Four studs, 4,000 a year, stand on the inside of a wall cabinet's 1.5 mm steel back and carry the mounting plate, which weighs about 12 kg with its switchgear (an estimate). Measured from the back's inner face, the rear of the 2.5 mm plate must lie at 14 mm; its holes are 10 mm wide, and each is held by a 1.6 mm washer and an M8 nut 6.8 mm high. At one stud a 1 mm earth lug and a 2 mm lock washer are added under the nut.

Each stud carries 12 × 9.8 / 4 = 29 N, which is little: even the 6 mm relief has 28.3 mm², so the shear there is 1.0 MPa. Position and assembly decide the shape.

A collar 14 mm long sets the plate's distance, and its 14 mm diameter leaves a shoulder of 2 mm round the plate's 10 mm hole. I turn the stud from 14 mm bar of S235, so the collar is the bar's own surface and only the threaded end is turned down. This steel welds readily to the thin back.

The M8 end is 16 mm long. The fullest stack is 2.5 + 1.6 + 1 + 2 + 6.8 = 13.9 mm, so 2.1 mm still stand out of the nut, with a 1 mm chamfer to start it. The relief at the collar gives the threading tool room to run out. It is 2.5 mm long, as thick as the plate, so the nut never has to run onto it.

The model, in CadQuery:

```python
"""Plate stud."""

import cadquery as cq

wall = 1.5
stud_d, stud_thread, stud_relief = 14, 16, (6, 2.5)  # the plate's studs: collar, length of the M8, its relief
plate_t = 2.5
plate_z = 18

stud_collar = plate_z - plate_t - wall
relief_d, relief_width = stud_relief

result = (
    cq.Workplane("XY")
    .circle(stud_d / 2)
    .extrude(stud_collar)
    .faces(">Z")
    .workplane()
    .circle(relief_d / 2)
    .extrude(relief_width)
    .faces(">Z")
    .workplane()
    .circle(8 / 2)  # M8
    .extrude(stud_thread - relief_width)
    .faces(">Z")
    .edges()
    .chamfer(1)
)
```
